The front caster of a robot vacuum swivels on this pin, and the owner pulls the whole caster out downward by hand to clear hair. Heights are from the underside of the caster fork's deck.
- Fork: plastic, with a bore of 2.85 mm from 0 to 4.4 mm. It must come out with the pin.
- Washer: from 4.4 to 4.9 mm.
- Bush in the robot's base: oiled bronze, bore 3 mm, from 4.9 to 19.9 mm. Above it there is free room up to 26 mm.
- A spring ring of 0.25 mm wire, 3.2 mm outside, keeps the caster in. It sits just above the bush and must be able to close to 3 mm.
- Roller: its axle lies 11 mm below the datum and 8 mm behind the pin. The top of the roller passes close under the fork's deck.
- Load at the axle: 3 N upward, 12 N sideways at an edge.
- Damp floors. 50,000 a year.

A thin steel pin with a head is a cold-heading job: one blow on wire, with almost no waste. The groove is turned afterwards and the pin zinc plated against damp.

The shank is 2.9 mm. That gives 0.1 mm of play in the bush and a light press in the fork's 2.85 mm bore. The worst bending is at the bush's mouth: 12 N × 15.9 mm plus 3 N × 8 mm makes 215 N mm, or about 90 MPa, which mild steel carries easily.

The head is 5.5 mm across and lies under the fork's deck. Pulling the fork down pulls on the head, so the press fit needn't hold alone. It is only 1.2 mm thick, to stay clear of the roller.

The ring's groove is 0.4 mm wide and 2.4 mm across at its floor. Closed to 3 mm, the ring measures 2.5 mm inside, so it fits into the groove and lets the pin through. Above it 2 mm of shank remain, with a chamfer to find the bush.

The part in build123d (millimetres):

```python
"""Caster stem. z = 0 is the floor; the underside of the fork's deck, the brief's datum, lies at FORK_Z."""

from build123d import *

JOIN = Mode.ADD
LEAD_IN = 0.3
FORK_Z = 21
FORK_TOP = 25.4
SOCKET_Z = FORK_TOP + 0.5
CASTER_BUSH = (3, 6, 15)
STEM_BOSS_Z = SOCKET_Z + CASTER_BUSH[2]
STEM_D, STEM_HEAD, STEM_TOP = CASTER_BUSH[0] - 0.1, (5.5, 1.2), STEM_BOSS_Z + 2.6
STEM_GROOVE = 2.4
STEM_GROOVE_Z = (STEM_BOSS_Z + 0.2, STEM_BOSS_Z + 0.6)


def turned(*points, mode=JOIN):
    """A polygon of (radius, z) revolved about z."""
    with BuildSketch(Plane.XZ) as section:
        Polygon(*points, align=None)
    revolve(section.sketch, Axis.Z, mode=mode)


r, head, (low, high) = STEM_D / 2, STEM_HEAD[0] / 2, STEM_GROOVE_Z
foot = FORK_Z - STEM_HEAD[1]
with BuildPart() as stem:
    turned((0, foot), (head - LEAD_IN, foot), (head, foot + LEAD_IN), (head, FORK_Z), (r, FORK_Z), (r, low), (STEM_GROOVE / 2, low),
           (STEM_GROOVE / 2, high), (r, high), (r, STEM_TOP - LEAD_IN), (r - LEAD_IN, STEM_TOP), (0, STEM_TOP))

result = stem.part
```
